- Holds the front end of a hot-air diffuser to a cross bearer inside an oven, so that a cook can release it from the front.
- Datum: middle of the lower edge of the diffuser's front face; x across, z up.
- Diffuser: flat front face 370 mm wide and 28 mm high, of 1 mm stainless; the part stays on it.
- Bearer: its front face lies in the same plane, from z -2 to -26.
- Two M6 studs stand forward from the bearer at x ±60, z -14. Each has a weld collar 7.5 mm across and 1 mm high. The nuts have 14.2 mm flanges.
- Load: half of a 4 kg diffuser, about 20 N.
- 300 °C air, grease, washing.
- 1,200 a year, four an oven.

Because the two faces are flush, a flat plate can bridge them with no bend. It is cut by laser from 1.5 mm stainless 304 and welded to the diffuser.

The plate is 48 mm high, centred on the joint. The upper 24 mm lies on the 28 mm nose and the lower 24 mm reaches over most of the bearer's face. Its 160 mm length leaves 20 mm beyond each stud's centre.

The holes are 9 mm. They pass over the 7.5 mm weld collars, which would otherwise hold the plate 1 mm off the bearer, and they make it easy to hang a washed diffuser back on its studs. The 14.2 mm nut flanges still cover them.

CAD program (CadQuery, mm):

```python
"""Diffuser lug."""

import cadquery as cq

WALL = 1.5
STUD_HOLE = 9
LUG = (160, 48)
LUG_STUDS = (-60, 60)
LUG_STUD_Z = -14

result = (
    cq.Workplane("XZ")
    .rect(*LUG)
    .pushPoints([(x, LUG_STUD_Z) for x in LUG_STUDS])
    .circle(STUD_HOLE / 2)
    .extrude(WALL)
)
```
